Two springs in one bore keep a floating 170 kg mass centred. This part stands still between them while the mass moves. Distances run along the bore's axis.
- The bore is 26 mm wide. Its 255 mm take two springs of 125 mm each, 24 mm outside and 21 mm inside, one on each face of this part.
- From the rear a fixed 10 mm rod holds it. The rod ends in M6, 10 mm long, and its shoulder bears on the rear face.
- In front a soft stop sleeve, 19 × 10.2 × 70 mm, must be centred and bonded on, inside the spring.
- Net spring force is up to 18 N. The mass may meet the stop at 0.1 m/s, with 0.85 J.
- Clean room.
- 24 a year.

Everything here is round and on one axis, so it is turned from bar in one piece. Stainless 303 cuts freely and needs no coating in a clean room.

The flange is 5 mm thick, what the two springs leave of the bore, and 24 mm across. It backs the full ring of each spring and clears the bore by 1 mm all round. The sleeve bears on the same face, inside the spring.

In front a 10 mm spigot centres the sleeve with 0.1 mm for adhesive. It is 26 mm long, more than a third of the sleeve, so the bond keeps the sleeve straight.

The M6 thread runs 12 mm deep from the rear face, 2 mm more than the rod's end, so the shoulder seats before the thread runs out. It reaches into the spigot, where 2 mm of wall remain round it.

The model, in build123d:

```python
"""Spring collar."""

from build123d import *

UP = Vector(0, 0, 1)
DOWN = -UP
PITCH = {2: 0.4, 3: 0.5, 4: 0.7, 5: 0.8, 6: 1, 8: 1.25, 10: 1.5, 12: 1.75, 20: 2.5}
COLLAR_T = 5
SPRING_D = 24
ANCHOR_T = 12
ROD_D = 10
ROD_ENDS = (10, ANCHOR_T + 8)
FOOTED = (Align.CENTER, Align.CENTER, Align.MIN)


def facing(at, way, x=None):
    """The place at a point whose z axis points along way."""
    return Location(Plane(origin=Vector(at), z_dir=way, x_dir=x))


def turned(profile, mode=Mode.ADD):
    """A profile of (radius, z), revolved about z."""
    with BuildSketch(Plane.XZ) as section:
        Polygon(*profile, align=None)
    revolve(section.sketch, Axis.Z, mode=mode)


def bosses(points, way, d, length, mode=Mode.ADD):
    with Locations(*[facing(point, way) for point in points]):
        Cylinder(d / 2, length, align=FOOTED, mode=mode)


def holes(points, way, d, depth):
    bosses(points, way, d, depth, Mode.SUBTRACT)


def threaded(points, way, m, depth, pitch=None):
    """Threads that run through, or into a drilling; they are drawn plain, whatever their pitch."""
    holes(points, way, m, depth)


def tapped(points, way, m, depth):
    """Blind threads; the core hole runs three pitches deeper."""
    threaded(points, way, m, depth)
    holes(points, way, round(m - PITCH[m], 1), depth + 3 * PITCH[m])


with BuildPart() as collar:
    r = ROD_D / 2
    turned([(0, -26), (r - 1, -26), (r, -25), (r, 0), (SPRING_D / 2, 0), (SPRING_D / 2, COLLAR_T), (0, COLLAR_T)])
    tapped([(0, 0, COLLAR_T)], DOWN, 6, ROD_ENDS[0] + 2)

result = collar.part
```
